- Four of these clamp a motor's aluminium stator housing to its front bracket, also of aluminium.
- Datum: the joint face between the two. The bracket has an M5 thread there, 15 mm deep.
- The housing is 171 mm long with 5.5 mm holes; a 1.6 mm spring washer, 8.8 mm across, lies on its far end.
- Room for head and washer: 12 mm across and 8 mm high. The tool comes from behind, along the axis.
- The joint must pass 16.5 N·m by friction, with the screws about 52 mm from the motor's axis.
- Tightened to 3 N·m cold; everything then warms by 80 K.
- 8,000 a year.

3 N·m gives about 3 / (0.2 × 0.005) = 3,000 N a screw. Four of them, with a friction of 0.15 at 45 mm radius, pass 81 N·m, well over 16.5.

Heat adds more: the aluminium outgrows the steel by 0.15 mm, which can raise the pull by 2,900 N. The thread then sees 5,900 / 14.2 = 415 MPa. Hardened to class 10.9, 23MnB4 yields at 940 MPa.

At 8,000 a year the screw is cold headed and its thread rolled. The shank stays at 4.5 mm, the blank size that rolling an M5 thread needs. Length under the head is 185 mm, so 12.4 mm enters the bracket, about 2.5 diameters in aluminium. The thread is 20 mm long. A head of 8.5 × 5 mm with a 4 mm hexagon socket fits the narrow room and takes a straight key.

With a sharp corner between shank and head, a hardened screw would crack there first. So the corner has a radius of 0.2 mm, which is 4.9 mm across at the head and clears the washer's 5.1 mm bore.

CAD program (CadQuery, mm):

```python
"""Tie screw. z = 0 is the underside of its head, 172.6 mm behind the joint face; the shank points to -Z."""

import math

import cadquery as cq

EDGE = 0.5  # usual lead-in chamfer
TIE_SCREW_L = 185
TIE_HEAD_D, TIE_HEAD_H, TIE_KEY, TIE_SOCKET = 8.5, 5, 4, 2.8
TIE_SHANK_D = 4.5
TIE_NECK_R = 0.2  # between shank and head, against cracks; it clears the washer's bore
TIE_ROLLED_L = 20

rolled = (
    cq.Workplane("XY", origin=(0, 0, -TIE_SCREW_L))
    .circle(5 / 2)
    .extrude(TIE_ROLLED_L)
    .faces("<Z")
    .chamfer(EDGE)
)
shank = cq.Workplane("XY").circle(TIE_SHANK_D / 2).extrude(TIE_ROLLED_L - TIE_SCREW_L)

screw = (
    cq.Workplane("XY")
    .circle(TIE_HEAD_D / 2)
    .extrude(TIE_HEAD_H)
    .faces(">Z")
    .chamfer(EDGE)
    .union(shank)
    .union(rolled)
)
screw = (
    screw.edges("%CIRCLE")
    .filter(lambda e: abs(e.Center().z) < 0.01)
    .edges(cq.selectors.RadiusNthSelector(0))
    .fillet(TIE_NECK_R)
)

socket = (
    cq.Workplane("XY", origin=(0, 0, TIE_HEAD_H))
    .polygon(6, TIE_KEY / math.cos(math.pi / 6))
    .extrude(-TIE_SOCKET)
)
screw = screw.cut(socket)

result = screw
```
